The arms of a spraying drone fold by 135° at a hinge beside the arm, and a sleeved bundle of leads, 15 mm across, runs through the middle of the joint. When the arm is opened, two flat metal faces shut against each other round that bundle. One of these parts sits in each face and must keep the leads from being pinched or chafed while they slide and bend. Each face has a bore of 42 mm; on the arm's side that bore is only 8 mm deep before it widens to 46 mm, and on the frame's side 12 mm. Nothing may stand proud of the faces. Dust and some spray get in while the joint is open. There are eight to an aircraft, so 4,000 a year.

The leads need a smooth mouth well inside the metal edge. A ring with a 24 mm bore holds them 9 mm from the edge of the 42 mm bore and still lets the 15 mm sleeve slide. Its mouth is rounded to 4 mm toward the joint, where the bundle bends.

The shallower seat sets the length: 7 mm fits the 8 mm bore with the ring 0.5 mm behind the face. One size then serves both sides.

At 4,000 a year moulding is the obvious process, and PA6-GF30 is hard enough for the sliding sleeve. A solid ring 9 mm thick would sink, so I core a groove from the back. That leaves an outer rim, an inner sleeve and a front web, each about 2 mm thick, with 1° of draft. The outside is 41.8 mm and is bonded in.

The sleeve also slides over the bore's back edge each time the arm folds, and a square corner would chafe it there. So I round that edge to 1 mm, which the 2 mm wall has room for. The mould parts where this radius meets the bore, and any flash there must be trimmed.

The model, in FreeCAD:

```python
"""Lead guide. A bell-mouthed bush behind each face of the joint; it keeps the sleeved leads clear of the faces as these shut.
z = 0 is the ring's front, which sits 0.5 mm behind the joint's face; z points out of that face."""

import math
import FreeCAD as App
import Part
from FreeCAD import Vector


def tan(degrees):
    return math.tan(math.radians(degrees))


CABLE_BORE = 42
LEAD_BORE = 24
LEAD_GUIDE_L = 7


def rounded(corners):
    """A face in the XZ plane through (x, z) or (x, z, radius) corners."""
    points = [Vector(c[0], 0, c[1]) for c in corners]
    ends, arcs = [], []
    for i, c in enumerate(corners):
        p = points[i]
        if len(c) < 3:
            ends.append((p, p))
            continue
        radius = c[2]
        to_last = (points[i - 1] - p).normalize()
        to_next = (points[(i + 1) % len(points)] - p).normalize()
        half = to_last.getAngle(to_next) / 2
        inward = (to_last + to_next).normalize()
        setback = radius / math.tan(half)
        start, end = p + to_last * setback, p + to_next * setback
        middle = p + inward * (radius / math.sin(half) - radius)
        ends.append((start, end))
        arcs.append((i, Part.Arc(start, middle, end).toShape()))
    arcs = dict(arcs)
    edges = []
    for i in range(len(points)):
        if i in arcs:
            edges.append(arcs[i])
        edges.append(Part.LineSegment(ends[i][1], ends[(i + 1) % len(points)][0]).toShape())
    return Part.Face(Part.Wire(edges))


r, bore, wall, back = CABLE_BORE / 2 - 0.1, LEAD_BORE / 2, 2, -LEAD_GUIDE_L
lean = LEAD_GUIDE_L * tan(1)
profile = rounded([(bore + lean, 0, 4), (r - lean, 0, 0.5), (r, back), (r - wall, back), (r - wall - lean, -wall, 1), (bore + wall + lean, -wall, 1.8), (bore + wall, back),
                   (bore, back, 1)])
guide = profile.revolve(Vector(0, 0, 0), Vector(0, 0, 1), 360)

result = guide
Part.show(result)
```
